The front axle case of our tractor is open on top and holds gear oil. Close it, and use the same piece to carry two tanks; there is no other structure there.

Datum: middle of the case's top face, y to the rear. The face is 300 wide and 260 long, with eight M12 threads at (±135, ±82) and (±70, ±118). A fuel tank 440 square, 40 kg full, sits on top, centred at y 115, on foam pads that hold it 14 above the plate, clear of screw heads. The feet of its straps are drilled for M8 at x ±242, y 20 and 210. An oil tank of 17 kg hangs below by four M8 threads at x 202 and 248, y 158 and 300; its middle is at x 246, y 229. Two fender lugs and an upright heat shield get welded on, the lugs at x ±184 to ±246 near y 335.

Side panels stand at x ±283 and a bulkhead at y 350. Expect shocks of 3 g. 150 a year.

One flat plate can seal the case and be the tray, so I let it overhang: 524 wide, from y −130 to 340. That covers the case face, reaches under the whole fuel tank and stops 10 mm short of the bulkhead.

The overhang behind the case sets the thickness. About 19 kg of the fuel tank acts 102 mm out and the oil tank 99 mm out. At 3 g that is 107 Nm. Spread across the case's 300 mm width, that is 34 MPa in 7.94 mm plate. But the oil tank hangs to one side, 138 mm from the case's corner, which makes 69 Nm there. If the 150 mm on that side carry it with half of the fuel tank's 57 Nm, they see 98 Nm and 62 MPa, still far below the 355 MPa at which S355 yields. S355 welds well to the lugs and shield.

The outline and all holes are cut by laser. Eight 13.5 holes take the case screws, and four 9 mm holes let the oil tank's screws drop in from above. The four strap holes are tapped M8 in the plate itself, which saves holding nuts underneath. Corners are rounded to 20.

CAD program (FreeCAD, mm):

```python
"""Front lid."""

import FreeCAD as App
import Part
from FreeCAD import Vector

T8 = 7.94
CLEAR = {3: 3.4, 4: 4.5, 5: 5.5, 6: 6.6, 8: 9, 10: 11, 12: 13.5, 16: 17.5, 20: 22}
CASE_Y = 130
LID_BOLTS = [(s * x, t * y) for x, y in ((135, 82), (70, 118)) for s in (-1, 1) for t in (-1, 1)]
TANK = (440, 440, 240)
STRAPS_Y = (20, 210)
SIDES = (-1, 1)


def holes(d, t, *spots):
    return [Part.makeCylinder(d / 2, t + 2, Vector(x, y, -1)) for x, y in spots]


def flat(outline, t, *drilled):
    """A cut plate: its outline, and holes as (diameter, spot, spot, ...)."""
    x0, x1, y0, y1, r = outline
    piece = Part.makeBox(x1 - x0, y1 - y0, t, Vector(x0, y0, 0))
    corners = [e for e in piece.Edges if e.BoundBox.ZLength > t / 2]
    piece = piece.makeFillet(r, corners)
    return piece.cut([hole for d, *spots in drilled for hole in holes(d, t, *spots)])


OIL_TANK_BOLTS = [(x, y) for x in (202, 248) for y in (158, 300)]

straps = [(s * (TANK[0] / 2 + 22), y) for s in SIDES for y in STRAPS_Y]

result = flat((-262, 262, -CASE_Y, 340, 20), T8, (CLEAR[12], *LID_BOLTS), (8, *straps), (CLEAR[8], *OIL_TANK_BOLTS))
Part.show(result)
```
